Three motor leads, each 1.7 mm across, run side by side along the top of a quadcopter's front arm and need protection from twigs and stones. Measured inward from the motor axis, the turning bell ends at 14 mm and the arm's clamping screw is at 72 mm, under a deck plate that reaches about 5 mm outside it. That deck stands 2.5 mm above the arm, the screw's nut stands 1.5 mm higher still, and the leads must go on over both. The arm is 10 to 12 mm wide, with 0.5 mm chamfers on its edges. Propeller blades sweep about 22 mm above it. The leads can be threaded before they are soldered, and the cover must come off when an arm is replaced. Two are fitted to each craft, 4,000 a year.

The section is the same from end to end, so I extrude it in PVC and saw it to 41 mm. A moulded closed duct would need a long core, and an open channel would give the tape only its thin edges to hold.

The duct is a slot 6 x 2.3 mm. Three leads at 1.8 mm pitch take 5.3 mm, which leaves room to thread them. Its floor is 3.55 mm above the arm, so the leads come out about 1 mm higher than the deck and run on over it without a kink. The top of the screw's nut is 4 mm above the arm, so they rise about 1 mm more to clear it. The cover ends 63 mm from the motor axis, which leaves them 6 mm for that gentle bend.

The side walls are 1 mm thick and the roof 1.15 mm. The base is 7 mm wide, inside the flat part of the arm, and gives double-sided tape a full strip to hold. The pilot can peel it off when the arm is changed. Above the base the section narrows to 5.2 mm, then widens to 8 mm round the duct. The total height of 7 mm stays well below the blades.

CAD program (OpenSCAD, mm):

```openscad
// Front wire cover. x = 0 is its outer end, 22 mm inward from the motor axis, and -x points inward along the arm; z = 0 is the arm's top.

$fn = 96;

FRONT_COVER_L = 41;
COVER = [[3.5, 0], [3.5, 1], [2.6, 1.6], [2.6, 2.4], [4, 3.2], [4, 6], [3, 7]];
WIRE_Z = 4.7;
DUCT_W = 6;
DUCT_H = 2.3;

function both_sides(half) =
    concat(half, [for (i = [len(half) - 1 : -1 : 0]) [-half[i][0], half[i][1]]]);

module slot(width, height) {
    hull()
        for (side = [-1, 1])
            translate([side * (width - height) / 2, 0])
                circle(d = height);
}

module cover_section() {
    difference() {
        polygon(both_sides(COVER));
        translate([0, WIRE_Z])
            slot(DUCT_W, DUCT_H);
    }
}

length = FRONT_COVER_L;

translate([-length, 0, 0])
    rotate([90, 0, 90])
        linear_extrude(height = length)
            cover_section();
```
